At the top of each climbing track on a hand truck, the belt turns back over an idler. The belt is 32 mm wide with teeth at 8 mm pitch on the inside, 3 mm deep, about 5 mm wide at the root and 2.6 at the tip. It must wrap 21 teeth to the turn, with the belt's body at 26 mm radius. The idler runs on a fixed 12 mm axle in two sealed bearings, 12 × 21 × 5 mm, inside a rail window 36 mm wide. If one track jams while driving, each run of its belt can pull about 1,000 N, so 2 kN lands on the axle. Speed is only 34 rpm. Dust and rainwater get in. The truck is sensitive to weight. 2,000 idlers are needed a year.

The idler is a toothed cylinder with a constant section, and 2,000 a year use about 64 m of it. A die for the whole profile therefore replaces tooth cutting. I extrude it in 6061-T6 and saw it to 32 mm, the belt's width, which leaves 2 mm a side in the window.

Its 21 grooves are about 0.4 mm wider than the belt's teeth (the program lays their widths off on the larger pitch circle, where the difference is 0.6 mm) and 0.3 mm deeper, so the belt rests on the lands at 26 mm radius and not on its tooth tips.

To save weight, the section is hollow: a rim, six spokes 2 mm thick and a 25 mm hub. The rim keeps 1.7 mm under the grooves. Each end is bored 5 mm deep to 20.99 mm for a press fit of the bearing, with 2 mm of hub around it. The 18 mm hole between the seats leaves a shoulder for both outer rings.

The model, in build123d:

```python
"""Idler."""

import math
from build123d import *

UP = (Align.CENTER, Align.CENTER, Align.MIN)


def polar(r, angle, about=(0, 0)):
    return about[0] + r * math.cos(math.radians(angle)), about[1] + r * math.sin(math.radians(angle))


BELT_PITCH = 8
PULLEY_TEETH = 21
BELT_W = 32
PITCH_R = PULLEY_TEETH * BELT_PITCH / (2 * math.pi)
LAND_R, TOOTH_R, TOOTH_ROOT, TOOTH_TIP = 26, 23, 5, 2.6
IDLER_BEARING_D, IDLER_BEARING_W = 21, 5  # a 6801 bearing
RIM_BORE, SPOKES, SPOKE_T, PULLEY_HUB, IDLER_BORE = 42, 6, 2, 25, 18
IDLER_SEAT = IDLER_BEARING_D - 0.01


def pulley_section(bore):
    groove = ((-TOOTH_ROOT - 0.6, LAND_R), (-TOOTH_TIP - 0.6, TOOTH_R - 0.3), (TOOTH_TIP + 0.6, TOOTH_R - 0.3), (TOOTH_ROOT + 0.6, LAND_R))
    with BuildSketch() as voids:
        Circle(RIM_BORE / 2)
        Circle(PULLEY_HUB / 2, mode=Mode.SUBTRACT)
        with PolarLocations(RIM_BORE / 2, SPOKES):
            Rectangle(RIM_BORE / 2, SPOKE_T, mode=Mode.SUBTRACT)
        fillet(voids.vertices(), 1.5)
    with BuildSketch() as section:
        Polygon(*[polar(r, math.degrees((k * BELT_PITCH + u / 2) / PITCH_R) - 90) for k in range(PULLEY_TEETH) for u, r in groove], align=None)
        add(voids.sketch, mode=Mode.SUBTRACT)
        Circle(bore / 2, mode=Mode.SUBTRACT)
    return section.sketch


with BuildPart() as idler:
    extrude(pulley_section(IDLER_BORE), BELT_W)
    with Locations((0, 0, 0), (0, 0, BELT_W - IDLER_BEARING_W)):
        Cylinder(IDLER_SEAT / 2, IDLER_BEARING_W, align=UP, mode=Mode.SUBTRACT)

result = idler.part
```
